A console's upright board needs stiffening towards the front, and the top needs support there. This piece does both; 120 a year.

Take the pedestal's axis at the foot's upper face as datum. The board's front face is 16 mm forward and carries three 10 x 40 dowels at heights 60, 310 and 560. The board's edges are hollow: 46 mm from the axis at the foot, 68 at height 425, and 110 from height 616 up. The foot is flat to 56 mm forward and has a dowel 28 forward. The sub-top's flat underside is at 653 and reaches 160 mm forward, with dowels 50 and 90 forward. All dowels go half into each piece.

The main load is 300 N down, 104 mm forward of the axis. Screws are driven upwards 55 mm forward and 65 mm to each side; keep 35 mm clear round them.

The 300 N should land on the seat, not beyond it. So the rib's head reaches 110 mm forward of the axis, past the load at 104. At the foot it reaches 46 mm, inside the flat. Its front edge repeats the board's hollow curve, so the two read as one flared column from any side.

It is oak with upright grain, like the load, and has a straight back edge for a full-length glue line. With the board it then bends as one T section. At 44 mm thick it leaves 17 mm of wood on each side of a 10 mm dowel hole, and 43 mm between its face and the screw axes.

All six holes are 21 mm deep, which gives each dowel 20 mm of hold and 1 mm for glue. They are drilled in a jig, as their places must agree with three neighbours. The outline is routed lying flat, and the front edges are rounded to 2 mm.

CAD program (CadQuery, mm):

```python
"""Rib."""

import cadquery as cq

HEIGHT = 940
EDGE_R = 2  # softened edges
END_GAP = 1  # past the end of each dowel
TOP_T = 40
SUB_T = 45
FOOT_H = 202
PEDESTAL_H = HEIGHT - TOP_T - SUB_T - FOOT_H
FLARE_LOW, FLARE_MID, FLARE_TOP = 46, 68, 110
FLARE_MID_H, FLARE_R, FLAT_H = 425, 2300, 37
BOARD_T = 32
RIB_T = 44  # the rib's side outline repeats the board's flare
DOWEL_D = 10
DOWEL_L = 40
RIB_DOWELS_Z = (60, 310, 560)
BASE_DOWEL_Y = -28  # from the pedestal's axis
HEAD_DOWELS = [(0, -50), (0, -90)]  # between rib and sub-top
DOWEL_DEPTH = DOWEL_L / 2 + END_GAP


def flare_profile(plane, start):
    """The pedestal's flare, from a straight edge that lies start away from the axis."""
    return (
        cq.Workplane(plane)
        .moveTo(FLARE_LOW, 0)
        .radiusArc((FLARE_MID, FLARE_MID_H), FLARE_R)
        .tangentArcPoint((FLARE_TOP, PEDESTAL_H - FLAT_H), relative=False)
        .lineTo(FLARE_TOP, PEDESTAL_H)
        .lineTo(start, PEDESTAL_H)
        .lineTo(start, 0)
        .close()
    )


side_plane = cq.Plane(origin=(0, 0, 0), xDir=(0, -1, 0), normal=(-1, 0, 0))

rib = (
    flare_profile(side_plane, BOARD_T / 2)
    .extrude(RIB_T / 2, both=True)
    .faces("<X or >X")
    .edges()
    .filter(lambda e: e.BoundingBox().ymax < -BOARD_T)
    .fillet(EDGE_R)
)

board_dowels = (
    cq.Workplane("XZ", origin=(0, -BOARD_T / 2, 0))
    .pushPoints([(0, z) for z in RIB_DOWELS_Z])
    .circle(DOWEL_D / 2)
    .extrude(DOWEL_DEPTH)
)
base_dowel = (
    cq.Workplane("XY")
    .center(0, BASE_DOWEL_Y)
    .circle(DOWEL_D / 2)
    .extrude(DOWEL_DEPTH)
)
head_dowels = (
    cq.Workplane("XY", origin=(0, 0, PEDESTAL_H))
    .pushPoints(HEAD_DOWELS)
    .circle(DOWEL_D / 2)
    .extrude(-DOWEL_DEPTH)
)

result = rib.cut(board_dowels).cut(base_dowel).cut(head_dowels)
```
